To shut a refrigerator door from any angle up to 115°, a spring is wanted on the hinge line, giving about 1.2 N m with the door shut, twice the estimated friction, and no more than 3 N m at full opening. Measured up from the door's lower end, a grip in the door holds it from 24 to 29 mm and a lever on the cabinet from 1,447 to 1,452 mm, both cut to suit the spring; between them it runs through 5 mm round bores, and below it a fixed pin ends at 21 mm. To set the door's height, pin and door move together by up to 1.25 mm up or down from these places, while the lever stays. It is dropped in from above and wound a quarter turn with the door shut, it sits where it can be neither cleaned nor recoated, and 3,000 are needed a year.

A long, thin bar fits the hinge line and twists through a large angle at a modest stress. I use 3.2 mm square wire: its flats carry the torque in square sockets, so the ends need no machining and the part is just straightened wire sawn to 1,429 mm.

Between the grips 1,418 mm are free to twist. Wound a quarter turn, the bar gives 73,000 × 14.7 × 1.57 / 1,418 = 1,190 N mm with the door shut. At 115° the twist is 205°, and the torque 2.7 N m. A 3 mm bar would give only 0.9 N m at the start, as torque goes with the fourth power of the side.

The highest shear stress is 2,715 / 6.8 = 400 MPa, which calls for spring steel. Stainless 301 also needs no coating in a passage that cannot be reached.

Across its corners the bar measures 4.5 mm, so it turns freely in the 5 mm bores. Its lower end lies 2 mm above the pin. With the door set to its highest the pin rises 1.25 mm: over a gap of 1 mm it would push the bar up by 0.25 mm, but here 0.75 mm stays free. With the door at its lowest, the grip still holds the bar over 4.75 of its 5 mm.

The part in CadQuery (millimetres):

```python
"""Torsion bar. On the hinge line, from the anchor in the door to the lever. Fitted with a quarter turn of twist; drawn straight. z = 0 is the bar's lower end, 23 mm above the door's"""

import cadquery as cq

ROOF = 1524
DECK_T = 1
PLATE_T = 5
DOOR_FOOT = 83
PIN_L = 22
HINGE_Z = 69
COLLAR_H = DOOR_FOOT - 1 - HINGE_Z
BAR = 3.2
BAR_Z = HINGE_Z + COLLAR_H + PIN_L + 2  # the pin rises by up to 1.25 when the door's height is set
BAR_L = ROOF + DECK_T + 2 * PLATE_T - BAR_Z

result = cq.Workplane("XY").box(BAR, BAR, BAR_L, centered=(True, True, False))
```
